A racing quadcopter's battery is strapped on top of its body and must not slide in hard turns. It needs something that grips between battery and plate. Datum: the centre of the battery's place, y aft.

- Plate: flat laminate, to which it can be glued.
- Battery: 75 x 35 mm, 175 g, smooth shrink-wrapped sides, at up to 8 g.
- Two straps pass through the plate beside the battery; the inner edges of their slots are 35.4 mm apart.
- Screw heads 5.7 mm across and 1.65 mm high stand on the plate at x = ±17.25, y = -37, partly under the battery's end. They must not touch its wrapping.
- Sun, rain, dust.
- 1,500 a year.

Grip in sun and rain suggests EPDM rubber. The pad is pressed in a mould, since a cut sheet would have no studs.

Its height comes from the screw heads. A 1.5 mm sheet alone would let the battery rest on them. With studs 0.5 mm high the battery lies 2 mm above the plate and clears the heads by 0.35 mm. The straps' squeeze takes some of that, so it should be checked with a battery strapped down tight.

The pad is 35 mm wide, which fills the space between the strap slots, and 57 mm long, so it ends over 5 mm short of the screw heads.

The studs are small rings, 3.2 mm across with a dimple, 8 by 13 at a pitch of 4.3 mm. Their rims press into the battery's wrapping, and dust can settle between them. The sides of stud and dimple slope, so the pad leaves the mould easily.

CAD program (CadQuery, mm):

```python
"""Battery pad."""

import cadquery as cq

PAD_L = 57
PAD_W = 35
PAD_T = 1.5
PAD_R = 2
GRIP_D, GRIP_H, GRIP_DIMPLE, GRIP_PITCH, GRIP_COUNT = 3.2, 0.5, 1.4, 4.3, (8, 13)  # ring studs that hold the pack clear of the screw heads

stud = (
    cq.Workplane("XZ")
    .polyline(
        [
            (GRIP_DIMPLE / 2, 0),
            (GRIP_D / 2, 0),
            (GRIP_D / 2 - GRIP_H / 2, GRIP_H),
            (GRIP_DIMPLE / 2 + GRIP_H / 4, GRIP_H),
        ]
    )
    .close()
    .revolve(360, (0, 0, 0), (0, 1, 0))
    .val()
)

studs = (
    cq.Workplane("XY", origin=(0, 0, PAD_T))
    .rarray(GRIP_PITCH, GRIP_PITCH, *GRIP_COUNT)
    .eachpoint(lambda loc: stud.moved(loc))
)

pad = (
    cq.Workplane("XY")
    .box(PAD_W, PAD_L, PAD_T, centered=(True, True, False))
    .edges("|Z")
    .fillet(PAD_R)
    .union(studs)
)

result = pad
```
